The middle housing of a tractor's driven, rocking front axle holds the differential in oil and joins everything round it; 100 are made a year. From the point where the half shafts' axis, 75 mm above the wheels' own, crosses the drive shaft's axis, an axle arm bolts on 100 mm to each side with a 160 mm spigot 4 mm long and six M12 bolts on a 188 mm circle, and a pivot bolts on 100 mm ahead and behind with an 80 mm spigot 8 mm long and four M8 screws on 100 mm. The rear face also takes the steering cylinder with four M12 bolts, 82 mm to each side, 6 mm above and 24 below the axis; the crown wheel is 150 mm across, bumps bring 12 kN at each wheel, 560 mm out, and oil must be filled to the axis and drained.

Four faces at right angles, a round room inside and oil all point to one casting. I choose ductile iron because the axle takes shocks.

The crown wheel sets the size: a 152 mm room clears it by 1 mm all round. That is too little for a room left as cast: a sand core can come out 1 mm small across and lie 1 mm off the bored seats, which takes 1.5 mm on one side, and the wheel would foul the wall by 0.5 mm. So the core is 146 mm, and the room is bored to 152 mm right through, in line with the arms' spigot seats. That leaves 3 mm a side to cut, and still 1.5 mm where the core comes out as much too large and off its place. Outside I keep a block, 200 mm long each way and 226 high, with rounded edges. At the middle the bending is 12 × 0.56 = 6.7 kN m on a section modulus of about 1.4 million mm³, only 5 N/mm². The thick walls are there for the threads: 24 mm deep for the arms' bolts, 20 for the cylinder's.

The four faces are milled square, and the spigot seats are bored from the same faces, so the pinion meets its crown wheel in line. Two plug holes go in from the front. One, level with the axis, shows the oil level; the other, 73 mm lower, drains it.

The model, in OpenSCAD:

```openscad
// Axle centre.

$fn = 96;
eps = 0.01;

DRAFT = 1.1;
STOCK = 3; // on cast faces that are machined
CAGE_BOLTS = [100, 4, 45];
CENTRE_HALF = 100;
AXLE_PLUGS = [[78, 0], [0, -73]]; // oil level and drain
ARM_BOLTS = [188, 6];
CYLINDER_BOLTS = [for (x = [-82, 82], z = [-24, 6]) [x, z]];
SIDES = [-1, 1];
MIDDLE = [[0, 0]];

function pitch_circle(d, count, start = 0) =
    [for (k = [0 : count - 1]) d / 2 * [cos(start + 360 * k / count), sin(start + 360 * k / count)]];

// Holes along X at (y, z), open at their start.
module holes_x(d, centres, start, end) {
    way = sign(end - start);
    for (c = centres)
        translate([start - way * eps, c[0], c[1]])
            rotate([0, way * 90, 0])
                cylinder(h = abs(end - start) + eps, d = d);
}

// Holes along Y at (x, z), open at their start.
module holes_y(d, centres, start, end) {
    way = sign(end - start);
    for (c = centres)
        translate([c[0], start - way * eps, c[1]])
            rotate([-way * 90, 0, 0])
                cylinder(h = abs(end - start) + eps, d = d);
}

// Drafted to both sides of the mould's parting at x = 0.
module axle_centre_blank() {
    r = 40;
    half = CENTRE_HALF + STOCK;
    hull()
        for (m = [0, 1], y = SIDES, z = SIDES)
            mirror([m, 0, 0])
                translate([0, y * (CENTRE_HALF + 4.5 - r), z * (113 - r)])
                    rotate([0, 90, 0])
                        cylinder(h = half, r1 = r, r2 = r - half * tan(DRAFT), $fn = 192);
}

module plug_drill() {
    rotate([-90, 0, 0])
        rotate_extrude()
            polygon([
                [0, -CENTRE_HALF - eps],
                [7, -CENTRE_HALF - eps],
                [7, 0],
                [0, 4.2] // the drill's point
            ]);
}

module housing() {
    difference() {
        intersection() {
            axle_centre_blank();
            cube([2 * CENTRE_HALF, 2 * CENTRE_HALF, 400], center = true);
        }
        holes_x(152, MIDDLE, -CENTRE_HALF, CENTRE_HALF + eps, $fn = 240); // bored, to clear the crown wheel by 1 all round
        holes_y(80, MIDDLE, -CENTRE_HALF, CENTRE_HALF + eps, $fn = 192);
        for (side = SIDES) {
            holes_x(160, MIDDLE, side * CENTRE_HALF, side * (CENTRE_HALF - 6), $fn = 240);
            holes_x(12, pitch_circle(ARM_BOLTS[0], ARM_BOLTS[1], 90), side * CENTRE_HALF, side * (CENTRE_HALF - 24));
            holes_y(8, pitch_circle(CAGE_BOLTS[0], CAGE_BOLTS[1], CAGE_BOLTS[2]), side * CENTRE_HALF, side * (CENTRE_HALF - 18));
        }
        holes_y(12, CYLINDER_BOLTS, CENTRE_HALF, CENTRE_HALF - 20);
        for (c = AXLE_PLUGS)
            translate([c[0], 0, c[1]])
                plug_drill();
        holes_y(16, AXLE_PLUGS, -CENTRE_HALF, 22 - CENTRE_HALF);
    }
}

housing();
```
